Rod of a double-acting air cylinder, 60 mm stroke, 8 bar. It pushes a driver with 1,005 N and pulls it with 844 N. Lengths are from its driver end.

- Bronze guide and polyurethane lip seal, both 16 mm. The driver end is pushed through the seal at assembly and must not cut it.
- Driver: a cross slot, 11.6 wide, takes the first 3 mm of the rod and keeps it from turning.
- Shoulder screw on the axis: shoulder 8, seated 5.85 deep, then 11 of M6.
- Piston: its seat lies at 81; behind it a 10 mm hole, free for 8 mm, with a 10 x 1.5 O-ring at the seat, in a groove 12.4 wide that is chamfered to 13. An M6 screw clamps it at 9 N m; its tip lies at 77.6.
- The rod must be held against that torque on the bench.
- 800 a year.

A lip seal wants a hard, fine surface, so the rod is C45 bar, turned at both ends, ground and hard chromed. The ground diameter is 15.92; chrome takes 0.03 and leaves 0.05 of play in the guide.

The driver end steps down to 14.92 and then widens over a 1.3 mm lead, so the seal opens gently. Two flats, 11 apart and 3.3 long, sit on this thinner nose, where they pass the seal untouched. They take a spanner on the bench and the driver's slot afterwards.

The shoulder's seat, 8 wide and 5.85 deep, leaves about 97 mm² of steel between the flats: 1,005 N gives 10 MPa.

At the other end a 9.96 spigot, 7 long, centres the piston, and the shoulder behind it takes the clamping force on the ring outside the O-ring's groove, from 13 to 15.92 across, about 66 mm². The thread inside is 15 deep, well past the screw's tip.

CAD program (build123d, mm):

```python
"""Piston rod."""

from collections import namedtuple
from build123d import *

EDGE_BREAK, SMALL_CHAMFER = 0.4, 0.3
LEAD_IN = 0.5
JAW_L = 103
NOSE_X = 29
TAIL_X = NOSE_X - JAW_L
DRIVER_T = 13
DRIVER_X = TAIL_X - DRIVER_T
ROD_D = 16
BORE_END_X = -3
GUIDE_FLANGE_T = 4.5
GUIDE_FACE_X = BORE_END_X + GUIDE_FLANGE_T
ROD_PLAY = 0.08  # the chrome takes 0.03 of it
ROD_LEAD_L, ROD_LEAD_DEPTH = 1.3, 0.5
ROD_FLOAT, ROD_END_FLOAT = 0.3, 0.15
FLATS_W, FLATS_L, FLATS_SLOT_DEPTH = 11, 3.3, 3  # the flats pass the seal untouched; a spanner holds them on the bench, a slot in the driver afterwards
SHOULDER_D, SHOULDER_L = 8, 10
ROD_X = TAIL_X - FLATS_SLOT_DEPTH
BUFFER_T = 2.5
BUFFER_RECESS = 1.5
SPIGOT_D, SPIGOT_L, SPIGOT_PLAY = 10, 7, 0.04
PISTON_X = GUIDE_FACE_X + BUFFER_T - BUFFER_RECESS
ROD_L = PISTON_X + BUFFER_RECESS - ROD_X
Thread = namedtuple("Thread", "d pitch core depth drilled sink")
ROD_NOSE_THREAD = Thread(6, 1, 5, 13, 16, 6.2)  # from the floor of the shoulder's seat
ROD_SPIGOT_THREAD = Thread(6, 1, 5, 15, 18, 6.6)
Screw = namedtuple("Screw", "d length head key hole bore sunk")
ROD_SCREW = Screw(6, 11, 13, 4, SHOULDER_D + 2 * ROD_FLOAT, 14, 6)  # ISO 7379, the length beyond its shoulder; 6 N m, against the rod and not the driver
ROD_SCREW_X = DRIVER_X + ROD_SCREW.sunk - ROD_END_FLOAT
SHOULDER_SEAT_DEPTH = ROD_SCREW_X + SHOULDER_L - ROD_X
UNDER_TOP = (Align.CENTER, Align.CENTER, Align.MAX)


def mouth(at, along):
    """The place of a hole or screw that enters at a point and runs along a direction."""
    return Plane(at, z_dir=-Vector(along)).location


def chamfered_hole(d, depth, edge):
    """Cuts a hole with a 45 degree lead-in at the current locations."""
    Cylinder(d / 2, depth, align=UNDER_TOP, mode=Mode.SUBTRACT)
    Cone(d / 2, d / 2 + edge, edge, align=UNDER_TOP, mode=Mode.SUBTRACT)


def tapped(thread):
    """Cuts a countersunk, tapped hole at the current locations."""
    chamfered_hole(thread.d, thread.depth, (thread.sink - thread.d) / 2)
    if thread.drilled:
        Hole(thread.core / 2, thread.drilled)


def half_section(points):
    """The sketch of a round piece from (diameter, z) corners."""
    with BuildSketch(Plane.XZ) as section:
        with BuildLine():
            Polyline(*[(d / 2, z) for d, z in points], close=True)
        make_face()
    return section.sketch


def rod_profile(stock=0.0):
    """Driver end at z = 0; stock is left on the running face for grinding."""
    nose, d, spigot, end = ROD_D - ROD_PLAY - 2 * ROD_LEAD_DEPTH, ROD_D - ROD_PLAY + 2 * stock, SPIGOT_D - SPIGOT_PLAY, ROD_L + SPIGOT_L
    return [(nose - 2 * LEAD_IN, 0), (nose, LEAD_IN), (nose, FLATS_L), (d, FLATS_L + ROD_LEAD_L * (1 + stock / ROD_LEAD_DEPTH)),
            (d, ROD_L), (spigot, ROD_L), (spigot, end - 2 * LEAD_IN), (spigot - 2 * EDGE_BREAK, end)]


with BuildPart() as rod:
    revolve(half_section([(0, 0), *rod_profile(), (0, ROD_L + SPIGOT_L)]), Axis.Z)
    with PolarLocations(FLATS_W / 2, 2):
        Box(ROD_D, ROD_D, FLATS_L, align=(Align.MIN, Align.CENTER, Align.MIN), mode=Mode.SUBTRACT)
    with Locations(mouth((0, 0, 0), (0, 0, 1))):
        chamfered_hole(SHOULDER_D, SHOULDER_SEAT_DEPTH, SMALL_CHAMFER)
    with Locations(mouth((0, 0, SHOULDER_SEAT_DEPTH), (0, 0, 1))):
        tapped(ROD_NOSE_THREAD)
    with Locations((0, 0, ROD_L + SPIGOT_L)):
        tapped(ROD_SPIGOT_THREAD)

result = rod.part
```
